- A roof panel that carries one solar module on a slope of 9.2°.
- Datum: the knee line at the panel's foot, 3,385 mm from the roof's axis, and the panel's middle line. Distances run up the slope.
- Aluminium ribs 50 mm wide lie under both sides, 10° either way from the middle about the roof's axis. Like panels adjoin on the same ribs.
- At the top is a nine-sided crown with a rim of 8 mm plate, 942 mm from the axis to its inner flats, with a corner on this panel's middle line. The panel passes over the rim and ends at its inner face.
- Below the knee the roof falls at 30° in flat facets, with folds 5° either side of this panel's middle line about the roof's axis. Its sheets begin 18 mm down that slope, and this panel's foot is to lap over them.
- The module's 6.3 mm tapping screws are at 19 and 1,201 mm, 130 mm either side. Its 110 × 80 mm junction box hangs below at 1,080 mm.
- Module 8.5 kg; wind 0.5 kPa. No one walks on it.
- 18 a year.

The panel is flat, so it needs only a cut outline. I laser-cut it from 3 mm 5052-H32, which can be stitch-welded to the aluminium ribs and holds a 6.3 mm tapping screw in a 5 mm pilot.

The widest clear span between ribs is about 1,145 mm. As a plain strip under 0.5 kPa it sees 55 MPa, well below yield. It will bow in a gale, and the welded edges then pull it tight.

Each side stops 1 mm short of the ridge, which leaves 2 mm between neighbours for the weld. The top has a shallow V that fits the crown's corner, and the foot is cut to an arc of 3,465 mm radius in the sheet, which on the slope lies 3,420 mm from the roof's axis at the middle line. The two folds of the roof below set that size: its upper edge lies 3,414 mm from the axis there, so a foot at 3,410 mm misses it by 3 mm and lets rain in, while this one laps it by 7 mm. The designer of the like panels is asked for the same arc.

A 130 × 100 mm window leaves 10 mm all round the junction box, so the module drops in without hunting. Its 12 mm corners avoid sharp notches.

The model, in build123d:

```python
"""Single skin.

The origin is where the knee line meets the middle line, on the outer face. x runs down the slope, so places up it are negative.
"""

import math
from build123d import *

def sin(degrees):
    return math.sin(math.radians(degrees))


def cos(degrees):
    return math.cos(math.radians(degrees))


def tan(degrees):
    return math.tan(math.radians(degrees))


def circle(radius, count, start=0):
    """Points evenly spaced on a circle."""
    return [(radius * cos(start + 360 * k / count), radius * sin(start + 360 * k / count)) for k in range(count)]


def corners(x, y):
    return [(-x, -y), (x, -y), (x, y), (-x, y)]


PILOT = {4.2: 3.3, 6.3: 5}  # holes for tapping screws
KNEE_R = 3385
INNER_SLOPE = 9.2
SKIN_T = 3
SKIN_GAP = 1
INNER_FACETS = 18
INNER_HALF = 180 / INNER_FACETS
INNER_EDGE_R = 3420  # laps the roof below, whose upper edge lies at 3414 on its folds
CROWN_R = 942
CROWN_SIDES = 9
CROWN_HALF = 180 / CROWN_SIDES
MODULE_L = 1200
MODULE_SCREWS = corners(MODULE_L / 2 - 9, 130)
JUNCTION, JUNCTION_X, JUNCTION_PLAY = (110, 80, 22), -470, 20
LOWER_MODULE_X = -610
LAMP_HOLE = 20.3
CROWN_LAMP_X = -1860


def holes(points, diameter):
    """Round holes in the sketch that is open."""
    with Locations(*points):
        Circle(diameter / 2, mode=Mode.SUBTRACT)


def half_width(x, slope, half):
    return (KNEE_R + x * cos(slope)) * tan(half)


INNER = (INNER_SLOPE, INNER_HALF)


def module_holes(x):
    """Pilot holes and a window for the junction box, in the skin sketch that is open."""
    holes([(x + u, v) for u, v in MODULE_SCREWS], PILOT[6.3])
    with Locations((x + JUNCTION_X, 0)):
        RectangleRounded(JUNCTION[0] + JUNCTION_PLAY, JUNCTION[1] + JUNCTION_PLAY, 12, mode=Mode.SUBTRACT)


def inner_facet(clock):
    """The panel's outline. Its foot is an arc about the roof's axis; a corner of the crown lies clock degrees off its middle."""
    axis = -KNEE_R / cos(INNER_SLOPE)
    with BuildSketch() as facet:
        ends = [(x, half_width(x, *INNER) - SKIN_GAP) for x in (axis + CROWN_R / 2, 100)]
        Polygon(*[(x, -y) for x, y in ends], *reversed(ends), align=None)
        with Locations((axis, 0)):
            Circle(INNER_EDGE_R / cos(INNER_SLOPE), mode=Mode.INTERSECT)
        Polygon(*[(axis + x / cos(INNER_SLOPE), y) for x, y in circle(CROWN_R / cos(CROWN_HALF), CROWN_SIDES, clock)], align=None, mode=Mode.SUBTRACT)
    return facet.sketch


modules = [LOWER_MODULE_X]
clock = 0
lamp = False
above = None
below = None

with BuildPart() as skin:
    with BuildSketch():
        add(inner_facet(clock))
        for x in modules:
            module_holes(x)
        if lamp:
            holes([(CROWN_LAMP_X, 0)], LAMP_HOLE)
        if above:
            split(bisect_by=Plane.YZ.offset(above), keep=Keep.BOTTOM)
        if below:
            split(bisect_by=Plane.YZ.offset(below), keep=Keep.TOP)
    extrude(amount=-SKIN_T)

result = skin.part
```
